A press's lower ram moves behind this cabinet door, which must keep out hands and chlorine dust, wipe clean and open by 180 degrees. The opening is 571.5 mm wide and 640 mm high; measured from the hinge line, 1.5 mm inside the opening's edge, and from mid-height, two hinges sit at ±204 mm with three M4 screws each, 27 mm apart and 15 mm in, a switch magnet of 88 x 25 mm sits inside at 523 mm across and 230 mm up, and a 25 mm wide strike begins 546 mm across. Foam tape 4 mm thick lies round the edge on a plane 22 mm behind the door's outer face, and a quarter-turn latch at mid-height has a 19.6 x 77.6 mm body and a tongue that reaches 50 mm; 120 doors are needed a year.

I make the door as a shallow tray of 1.5 mm 304 stainless, laser-cut and folded on all four sides. It measures 565.5 x 634 mm, which leaves a 3 mm gap all round.

The folds stiffen the thin sheet, and their edges do the sealing. At 20 mm deep they stop 2 mm short of the plane that the tape lies on, so they squeeze the 4 mm tape to half. The folds meet at the corners with only 0.2 mm between them. Where the bends end, though, folding alone leaves a 3 mm square notch in each corner of the face, which would let dust past the tape into the cabinet. So all four corners, notch and slit, are TIG-welded shut and ground flush before the door is passivated; the program draws them closed.

The latch's cut-out is centred 509 mm from the hinge line. Its tongue then reaches 559 mm and grips 13 mm behind the strike, while the cut-out stays well clear of the fold. Six 4.5 mm holes take the hinge screws. The magnet needs no hole, as it goes on studs welded inside; the door is passivated after that.

The part in build123d (millimetres):

```python
"""Narrow door."""

from build123d import *

UP = (0, 0, 1)
SIDES = (-1, 1)
CLEAR = {3: 3.4, 4: 4.5, 5: 5.5, 6: 6.6, 8: 9, 10: 11, 12: 13.5, 16: 17.5}
SKIRT_Z = 115
DECK_Z = 900
SKIN = 1.5
DECK_FOLD = 70
SILL_H = 75
OPENING_Z0, OPENING_Z1 = SKIRT_Z + SILL_H, DECK_Z - DECK_FOLD
OPENING_H = OPENING_Z1 - OPENING_Z0
POST = 70
CORNER = SKIN + POST
MIDDLE_X, MIDDLE_SKIN_W = 679, 72
GAP, DOOR_FOLD = 3, 20
NARROW_BAY = MIDDLE_X - MIDDLE_SKIN_W / 2 - CORNER
DOOR_H, DOOR_HINGE_SPAN = OPENING_H - 2 * GAP, 408
HINGE_HOLE_X = 15
HINGE_HOLE_STEP = 27
LATCH_IN = 58
LATCH_CUT = (20, 78)


def facing(point, way, x_dir=None):
    """A place whose z axis points along way."""
    return Location(Plane(point, x_dir=x_dir, z_dir=way))


def slab(w, d, zs, r=0, at=(0, 0), mode=Mode.ADD):
    with BuildSketch(Plane.XY.offset(min(zs))) as outline, Locations(at):
        RectangleRounded(w, d, r) if r else Rectangle(w, d)
    extrude(outline.sketch, abs(zs[1] - zs[0]), mode=mode)


def boss(d, starts, way, length, mode=Mode.ADD):
    with Locations(*[facing(start, way) for start in starts]):
        Cylinder(d / 2, length, align=(Align.CENTER, Align.CENTER, Align.MIN), mode=mode)


def bore(d, starts, way, depth):
    boss(d, starts, way, depth, Mode.SUBTRACT)


def rounded_slab(w, d, zs, r, at):
    """A slab with its lower edges rounded."""
    with BuildPart() as form:
        slab(w, d, zs, at=at)
        fillet(form.edges().group_by(Axis.Z)[0], r)
    return form.part


def tray(w, h, depth, x=0, r=SKIN):
    """A sheet with four folds of inside radius r; its outer face lies on z = 0. Welds, ground flush, fill the notch and the 0.2 slit that folding leaves at each corner."""
    add(rounded_slab(w, h, (0, depth), r + SKIN, (x, 0)))
    add(rounded_slab(w - 2 * SKIN, h - 2 * SKIN, (SKIN, depth), r, (x, 0)), mode=Mode.SUBTRACT)


def hinge_holes(span):
    return [i * span / 2 + k * HINGE_HOLE_STEP for i in SIDES for k in (-1, 0, 1)]


def latch_x(bay):
    return bay - 1.5 * GAP - LATCH_IN


def door(bay, height):
    """x runs from the hinge line to the latch, z into the cabinet."""
    tray(bay - 2 * GAP, height, DOOR_FOLD, (bay - GAP) / 2)
    bore(CLEAR[4], [(HINGE_HOLE_X, y, 0) for y in hinge_holes(DOOR_HINGE_SPAN)], UP, SKIN)
    slab(*LATCH_CUT, (0, SKIN), 1, (latch_x(bay), 0), Mode.SUBTRACT)


with BuildPart() as part:
    door(NARROW_BAY, DOOR_H)

result = part.part
```
